- Right palm of a small robot's hand, with the fixed thumb. Holds 50 g near x = -4, z = -55.
- Datum: wrist axis z, z = 0 on the wrist horn's face, x toward the back of the hand.
- Wrist servo: x = ±6, y = 6 to -17, z = -7 to -30. Tabs rest at z = -14, screws (1.7 mm) at y = 8.5 and -19.5.
- Grip servo, same pattern: axis along y at x = 12.5, z = -17.5, horn face y = 23.5, tail down, tabs at y = 9.5. Stall 0.16 N m.
- Finger block: forks round the palm, inside y = ±23.5; M3 pivot opposite the horn, seat y = -22.5. Its hood, inside radius 12.7 about the grip axis, turns from 10 degrees toward the thumb to 50 away; a notch in it, y = ±4.6, leaves room for a post under the forearm's ring.
- Forearm: a 28 mm ring, underside z = -3.05, takes knocks on both sides of the wrist's shaft. The wrist turns ±80 degrees.
- Two leads enter beside the wrist horn, 8 from the axis, and end in plugs 4.2 x 6.8 x 13.
- 30 a year.

Two servos at right angles, a thumb and a cable well in one small body suit printing, and ABS is strong enough. At stall the fingers press 0.16 / 0.0375 = 4.3 N on the thumb where the load is held. The thumb is 11 mm wide and about 9 mm thick, so its stress stays under 1 MPa. Printed on its back edge, it has layers that run along its length.

The wrist servo drops in from above and the grip servo from the front. Each has a pocket, with 1.35 mm pilots for its tab screws.

The top is at z = -3.3, a quarter of a millimetre under the forearm's ring. It falls away toward the back of the hand, so a post there carries the ring's other side.

Under the wrist horn the inside is cut down to the servo's top at z = -7, which lets the leads swing. They end in a well beside the servo. The body is 46.2 mm wide, 0.4 mm clear of the fingers each side. The pivot's bore takes a melted-in M3 insert.

The part in CadQuery (millimetres):

```python
"""Right palm."""

import math
import cadquery as cq

WALL = 1.5  # printed shells
PLAY = 0.3  # round a printed or laser-cut seat
M3 = 3.0
TAB_PILOT = 1.35
HORN_CIRCLE = 16.0
IDLER_SEAT = 19.5
PILOT_D = 8.0
MICRO_HALF, MICRO_NOSE, MICRO_TAIL = 6.0, 6.0, 17.0
MICRO_TOP = 7.0
MICRO_SEAT = 14.0
MICRO_BOTTOM = 30.0
MICRO_HOLES, MICRO_EAR = (8.5, -19.5), 4.6  # 28 apart
MICRO_ARM, TAB_DEEP = HORN_CIRCLE / 2, 6.3
MICRO_GROOVE = (4.0, 0.75)
MICRO_RELIEF = 0.75
COVER_OUT = 24.5
GRIP_X, GRIP_Z = 12.5, 17.5
PALM_IN, PALM_HALF, PALM_TOP, PALM_END = 11.0, 23.1, 3.3, 33.0
HAND_IN = 23.5
HAND_HALF = 27.5
THUMB_Y = (-2.5, 8.5)
WRIST_RING = 28.0
WRIST_POST = 4.0


def belt(workplane, *circles):
    """The outline of a belt led anticlockwise round circles (u, v, radius); a negative radius is a hollow."""
    leaves = [
        math.atan2(vb - va, ub - ua) - math.acos((ra - rb) / math.hypot(ub - ua, vb - va))
        for (ua, va, ra), (ub, vb, rb) in zip(circles, circles[1:] + circles[:1])
    ]
    for k, (u, v, radius) in enumerate(circles):
        sweep = (leaves[k] - leaves[k - 1]) % math.copysign(math.tau, radius)
        angles = [leaves[k - 1] + f * sweep for f in (0, 0.5, 1)]
        start, middle, end = [(u + radius * math.cos(a), v + radius * math.sin(a)) for a in angles]
        workplane = workplane.lineTo(*start) if k else workplane.moveTo(*start)
        workplane = workplane.threePointArc(middle, end)
    return workplane.close()


def block(x0, x1, y0, y1, z0, z1):
    """A box between its low and high sides."""
    return cq.Workplane("XY").box(x1 - x0, y1 - y0, z1 - z0, centered=False).translate((x0, y0, z0))


def grip_bore(d, start, end):
    """A cylinder on the grip servo's axis, from y = start to y = end."""
    return cq.Workplane("XZ", origin=(GRIP_X, start, -GRIP_Z)).circle(d / 2).extrude(start - end)


def micro_window(workplane, depth):
    """The servo's plug goes in first. The root of its lead follows down the groove in the nose, and has 1.5 there while the case keeps to the tail."""
    wide, deep = MICRO_GROOVE
    nose, tail = MICRO_NOSE + 0.2, MICRO_TAIL + MICRO_RELIEF
    case = workplane.center(0, (nose - tail) / 2).rect(2 * (MICRO_HALF + PLAY), nose + tail).extrude(depth)
    groove = workplane.center(0, (MICRO_NOSE + deep) / 2).rect(wide, MICRO_NOSE + deep).extrude(depth)
    return case.union(groove)


# Wrist servo from above, grip servo from the front; +x is the back of the hand.
# The forearm's ring bears on its top, and on the post across from it.
seat = HAND_IN - MICRO_SEAT
bottom = MICRO_BOTTOM + PLAY

# corners (x, z, radius)
outline = [
    (-PALM_IN, -PALM_TOP, 1),
    (-PALM_IN, -PALM_END, 3),
    (GRIP_X - 4, -PALM_END, 0),
    (GRIP_X - 4, -GRIP_Z - 22.3, 2),
    (GRIP_X + 4, -GRIP_Z - 22.3, 2),
    (GRIP_X + 7.5, -GRIP_Z - 10, 5),
    (GRIP_X + 7.5, 8 - GRIP_Z, 2),
    (GRIP_X + 2, 11.6 - GRIP_Z, 2),
    (GRIP_X - 6.5, 11.2 - GRIP_Z, 0),
    (2, 10.6 - GRIP_Z, 0),
    (-1, -PALM_TOP, 0),
]
palm = (
    cq.Workplane("XZ", origin=(0, PALM_HALF, 0))
    .polyline([(x, z) for x, z, _ in outline])
    .close()
    .extrude(2 * PALM_HALF)
)
for x, z, radius in outline:
    if radius:
        palm = palm.edges(cq.selectors.NearestToPointSelector((x, 0, z))).fillet(radius)

thumb = (
    belt(
        cq.Workplane("XZ", origin=(0, THUMB_Y[1], 0)),
        (-6, -PALM_END + 4, 4.5),
        (-12, -42, 4.5),
        (-10.5, -51, 3.5),
        (-1, -42, -6),
        (-1, -PALM_END + 4, 4),
    )
    .extrude(THUMB_Y[1] - THUMB_Y[0])
    .faces("|Y")
    .edges()
    .fillet(1.5)
)
palm = palm.union(thumb)

# wrist servo
wrist_pilots = (
    cq.Workplane("XY", origin=(0, 0, -MICRO_SEAT))
    .pushPoints([(0, y) for y in MICRO_HOLES])
    .circle(TAB_PILOT / 2)
    .extrude(-TAB_DEEP)
)
palm = (
    palm.cut(micro_window(cq.Workplane("XY"), -bottom))
    .cut(block(-MICRO_HALF - PLAY, MICRO_HALF + PLAY, -MICRO_TAIL - MICRO_EAR - 0.2, MICRO_NOSE + MICRO_EAR + 0.2, -MICRO_SEAT, 0))
    .cut(wrist_pilots)
    # the leads' well
    .cut(block(WALL - PALM_IN, 4, 12.5, PALM_HALF - WALL, WALL - PALM_END, 0).edges("|Z").fillet(1))
    # the leads swing here, under the horn, as the wrist turns
    .cut(block(WALL - PALM_IN, 0, -MICRO_ARM, MICRO_ARM, -MICRO_TOP, 0))
    .cut(block(0, 9.6, -6, 10, MICRO_NOSE - GRIP_Z, 0))
    .cut(block(-3, 5, 0, 14, MICRO_NOSE - GRIP_Z, 0))
    # the grip servo's lead turns here
    .cut(block(9, GRIP_X + MICRO_GROOVE[0] / 2, HAND_IN - bottom, 0.5, -GRIP_Z, MICRO_NOSE + 3.2 - GRIP_Z))
)

post = (
    cq.Workplane("XZ", origin=(0, WRIST_POST, 0))
    .polyline([(9.6, -PALM_TOP), (WRIST_RING / 2, -PALM_TOP), (WRIST_RING / 2 + 1, -7), (9.6, -7)])
    .close()
    .extrude(2 * WRIST_POST)
)
palm = palm.union(post)

# grip servo
grip_pilots = (
    cq.Workplane("XZ", origin=(GRIP_X, seat, -GRIP_Z))
    .pushPoints([(0, z) for z in MICRO_HOLES])
    .circle(TAB_PILOT / 2)
    .extrude(TAB_DEEP)
)
palm = (
    palm
    # lightening
    .cut(block(WALL - PALM_IN, -MICRO_HALF - PLAY - WALL, WALL - PALM_HALF, 11, WALL - PALM_END, 0))
    .cut(grip_bore(2 * MICRO_ARM + 6, HAND_IN - 3.6, HAND_IN))
    .cut(block(-3, 3, 0, 14, -bottom, -MICRO_SEAT - 8))
    .cut(micro_window(cq.Workplane("XZ", origin=(GRIP_X, HAND_IN, -GRIP_Z)), bottom))
    .cut(block(GRIP_X, 30, HAND_IN - bottom, HAND_IN, -GRIP_Z - MICRO_TAIL - 0.2, -GRIP_Z - 9))
    .cut(block(GRIP_X - MICRO_HALF - PLAY, 30, seat, HAND_IN, -50, 0))
    .cut(block(GRIP_X - 4.5, 30, -PALM_HALF, seat - 20, -50, -PALM_END))
    .cut(grip_pilots)
    .cut(grip_bore(PILOT_D + 0.2, -PALM_HALF, COVER_OUT - IDLER_SEAT - HAND_HALF))
    .cut(grip_bore(M3 + 1, -PALM_HALF, 8.5 - PALM_HALF))
)

result = palm
```
